This part crosses a driverless truck's chassis between drive bay and battery bay, and takes 24.5 kN from a drive wheel 210 mm ahead of it through two webs (z 65 to 410). From the truck's middle (x) and the floor (z), it meets leg skins at x ±627 up to z 325, side panels at ±632 above (M6 at z 380, 760, 1130) and a deck pad at z 1299, x ±350. It carries ballast (M20, ±400 and ±462, z 290), 11 kN buffers (M8, ±435, 160), a tank strap (M8, -276 and -584, 800), a valve block (M8, ±115, 995 and 1065), an encoder (M6, 320.5 and 404.5, 236) and a switch (M6, 440, 190 and 234), and passes a 60 mm cylinder (300, 150), hoses (±300, 160), looms (±230, 1130), leg cables (±575, 105) and cooling air (-410 to -140, 920 to 985, under the welded ledge of the electronics tray).

The wheel's load makes a moment of 24.5 kN x 0.21 m = 5.1 kN m. Over the webs' height of 345 mm it becomes a push and a pull of about 15 kN. One 20 mm plate of S355 takes these, and is thick enough to be tapped for every unit and, in its edges, for the panels' M6 screws.

I laser-cut it with all its openings, then drill and tap it in a jig. Its lower edge stays 65 mm off the floor. The sides step out from 627 to 632 mm above the leg skins, and slope in above z 1170, past the last panel screw, to the deck pad's width.

The hoses get 120 mm holes, and on the right the 60 mm cylinder passes beside them. Looms and air share 160 mm holes, and leg cables have 25 mm ones. The heat sinks' air passes a slot of 270 x 45 mm with round corners. The M20 ballast bolts go through 22 mm clearance holes, because their threads are in the slabs.

The part in build123d (millimetres):

```python
"""Bulkhead."""

from build123d import *

X, Y, Z = Vector(1, 0, 0), Vector(0, 1, 0), Vector(0, 0, 1)
SIDES = (1, -1)  # right and left of the truck's middle
PITCH = {3: 0.5, 4: 0.7, 5: 0.8, 6: 1, 8: 1.25, 10: 1.5, 12: 1.75, 16: 2, 20: 2.5}
CLEAR = {3: 3.4, 4: 4.5, 5: 5.5, 6: 6.6, 8: 9, 10: 11, 12: 13.5, 16: 17.5, 20: 22}
BODY_X = 635
FRAME_Z = 65
SKIRT_TOP = 325
SKIRT_T = 8
LEG_X = 500
BULKHEAD_Y, BULKHEAD_T = 530, 20
BAY_Y = BULKHEAD_Y + BULKHEAD_T  # front of the battery bay
FLOOR_T = 10
PANEL_T = 3
PANEL_X = BODY_X - PANEL_T
BALLAST_BOLT_Z = 290
LOOM_X = 230
LOOM_Z = 1130
LEG_DUCT_X = 575
LEG_DUCT_Z = 105
TANK_X = -430
TANK_W = 260
STRAP_Z, STRAP_H, STRAP_T = 780, 40, 2
RAIL_W = 160
RAIL_FLANGE = 45
RAIL_PITCH = 50
MAST_Y, OUTER_X = 1180, 355
INNER_X = OUTER_X - 2 * RAIL_PITCH
MAST_BACK = MAST_Y - RAIL_W / 2
BASE_Z, BASE_T = 70, 25
OUTER_Z = BASE_Z + BASE_T
INNER_Z = BASE_Z + 3 * BASE_T
TRACK_Z = 160
REACH_X = LEG_X - RAIL_PITCH
REACH_T = 20
REACH_TOP = 245
CHEEK_T = 15
MID_TIE_Z = 1330
U_TIE_T = 50
LUG_H = 55
REACH_PIN_X = 300
REACH_PIN_Z = OUTER_Z + LUG_H
FORK_T = 40
FORK_Z = 20
DECK_WALL = 3.2
DECK_Z = 1312
PAD_Z = DECK_Z - DECK_WALL - FLOOR_T


def facing(point, way, x_dir=None):
    """A place whose z points along way."""
    return Location(Plane(origin=point, z_dir=way, x_dir=x_dir))


def both(corners):
    """A right half outline, completed by its mirror image."""
    return [*corners, *((-c[0], *c[1:]) for c in reversed(corners))]


def outline(corners):
    """A closed sketch through (u, v) or (u, v, corner radius)."""
    turn = sum(a[0] * b[1] - a[1] * b[0] for a, b in zip(corners, [*corners[1:], corners[0]]))
    with BuildSketch() as sketch:
        Polygon(*[c[:2] for c in (corners if turn > 0 else corners[::-1])], align=None)
        for u, v, *radius in corners:
            if radius:
                fillet(sketch.vertices().sort_by_distance((u, v, 0))[0], radius[0])
    return sketch.sketch


def oblong(u0, u1, v0, v1, radius=0):
    return [(u, v, radius) if radius else (u, v) for u, v in ((u0, v0), (u1, v0), (u1, v1), (u0, v1))]


def plate(normal, start, thickness, corners, mode=Mode.ADD):
    """Extrudes an outline in (y, z), (x, z) or (x, y) along the axis named, from start."""
    plane = {"x": Plane.YZ.offset(start), "y": Plane.XZ.offset(-start - thickness), "z": Plane.XY.offset(start)}[normal]
    extrude(plane * (outline(corners) if isinstance(corners, list) else corners), thickness, dir=plane.z_dir, mode=mode)


def boss(places, d, height, start=0, mode=Mode.ADD):
    """Round bosses that rise along each place's z."""
    with Locations(*[at * Pos(0, 0, start) for at in places]):
        Cylinder(d / 2, height, align=(Align.CENTER, Align.CENTER, Align.MIN), mode=mode)


def holes(places, d, depth, start=0):
    """Holes that sink from start under each place, against its z."""
    boss(places, d, depth, -start - depth, Mode.SUBTRACT)


def blind(places, d, depth, start=0):
    """Blind holes that end in the drill's point."""
    with Locations(*[at * Pos(0, 0, -start) for at in places]):
        add(turned([(0, 0), (d / 2, 0), (d / 2, -depth), (0, -depth - 0.3 * d)]), mode=Mode.SUBTRACT)


def tapped(places, d, depth, start=0):
    """Blind metric threads: the core hole goes three pitches deeper."""
    blind(places, d - PITCH[d], depth + 3 * PITCH[d], start)
    holes(places, d, depth, start)


def turned(profile):
    """A solid of revolution about z through (radius, z)."""
    with BuildPart() as part:
        revolve(Plane.XZ * outline(profile), Axis.Z)
    return part.part


VALVE_AT = facing((0, BULKHEAD_Y, 1030), -Y, X)
WIRE_ENCODERS = [facing((OUTER_X + CHEEK_T / 2, BAY_Y, 236), Y, X), Pos(82, 1048, MID_TIE_Z + U_TIE_T) * Rot(0, 0, 90)]
CLAMP_BRACKET_T = 10
SWITCH_H = 22
LOW_FORKS = 500
SAFETY_SWITCHES = [facing((REACH_X - REACH_T / 2, BAY_Y, REACH_TOP - 33), Y, Z),  # the one on this plate
                   Pos(-120, 1070, OUTER_Z),  # elsewhere on the truck
                   facing((INNER_X - RAIL_FLANGE - 17, MAST_BACK + CLAMP_BRACKET_T, INNER_Z + LOW_FORKS - FORK_Z - FORK_T), Y, -Z)]  # elsewhere on the truck
SWITCH_FEET = [Pos(s * 22, 0, SWITCH_H - 6) for s in SIDES]


def on(places, feet):
    return [at * foot for at in places for foot in feet]


def mirrored(places):
    """The places, then their counterparts on the left."""
    flip = lambda v: Vector(-v.X, v.Y, v.Z)
    return [*places, *(facing(flip(at.position), flip(Plane(at).z_dir)) for at in places)]


ENCODER_FEET = [Pos(s * 42, 0, 6) for s in SIDES]
VALVE_FEET = [Pos(s * 115, t * 35, 12) for s in SIDES for t in SIDES]
STRAP_SCREWS = [facing((TANK_X + s * (TANK_W / 2 + 24), BULKHEAD_Y - STRAP_T, STRAP_Z + STRAP_H / 2), -Y) for s in SIDES]
BALLAST_BOLTS = [facing((x, BAY_Y, BALLAST_BOLT_Z), Y) for x in (400, 462)]
BUFFERS = [facing((s * (REACH_X - 15), BAY_Y, TRACK_Z), Y) for s in SIDES]
EDGE_SCREWS = [facing((BODY_X, BULKHEAD_Y + BULKHEAD_T / 2, z), X) for z in (380, 760, 1130)]

with BuildPart() as bulkhead:
    inner = BODY_X - SKIRT_T
    plate("y", BULKHEAD_Y, BULKHEAD_T, both([(inner, FRAME_Z), (inner, SKIRT_TOP + 1), (PANEL_X, SKIRT_TOP + 1), (PANEL_X, 1170), (350, PAD_Z)]))
    holes([facing((s * REACH_PIN_X, BAY_Y, REACH_PIN_Z + 10), Y) for s in SIDES], 120, BULKHEAD_T)  # reach cylinder; hoses and loom
    holes([facing((s * LOOM_X, BAY_Y, LOOM_Z), Y) for s in SIDES], 160, BULKHEAD_T)  # cables and cooling air
    holes([facing((s * LEG_DUCT_X, BAY_Y, LEG_DUCT_Z), Y) for s in SIDES], 25, BULKHEAD_T)
    plate("y", BULKHEAD_Y, BULKHEAD_T, oblong(-410, -140, 930, 975, 20), Mode.SUBTRACT)  # the sinks' air goes on to the motors
    holes(mirrored(BALLAST_BOLTS), CLEAR[20], BULKHEAD_T)
    holes(BUFFERS, 8, BULKHEAD_T)
    holes(STRAP_SCREWS, 8, BULKHEAD_T, STRAP_T)
    holes(on([VALVE_AT], VALVE_FEET), 8, BULKHEAD_T, 12)
    holes(on(WIRE_ENCODERS[:1], ENCODER_FEET), 6, BULKHEAD_T, 6)
    holes(on(SAFETY_SWITCHES[:1], SWITCH_FEET), 6, BULKHEAD_T, SWITCH_H - 6)
    tapped(mirrored(EDGE_SCREWS), 6, 14, PANEL_T)

result = bulkhead.part
```
